Wherever a ball bearing sits beside a plate in a hand spinner, this ring keeps the two apart. It slips over a post of 6.33 mm diameter and is clamped between the plate and the bearing's inner ring, which is 8.3 mm outside. The bearing's shield begins at 8.5 mm diameter and turns past it. A gear hub round the bearing stands up to 0.5 mm beyond the bearing's face, and must clear the plate by at least 0.3 mm. An M4 screw supplies the clamping force. Twelve go into each spinner, ten in such places and two as spacers on its central axle: 24,000 a year, for use in damp hands.

The hub sets the thickness: 0.5 mm of overhang plus at least 0.3 mm of gap. I choose 1 mm, which leaves 0.5 mm and a ring that is easy to handle.

It must press on the inner ring alone. At 8.2 mm outside it stays within the 8.3 mm ring and 0.15 mm a side clear of the shield. The 6.4 mm bore drops over the post with 0.07 mm of play.

Stainless 303 resists damp hands and takes the clamping force without creeping. The shims are turned, bored and parted off from bar. The faces have to be parallel and the length right to 0.05 mm, as it adds to the clamped stack. There are no chamfers, so the narrow faces keep their full 0.9 mm width.

The part in CadQuery (millimetres):

```python
"""Shim."""

import cadquery as cq

spacer_d = 8.2
spacer_bore = 6.4
shim_l = 1

d = spacer_d
bore = spacer_bore
length = shim_l

result = cq.Workplane("XY").circle(d / 2).circle(bore / 2).extrude(length / 2, both=True)
```
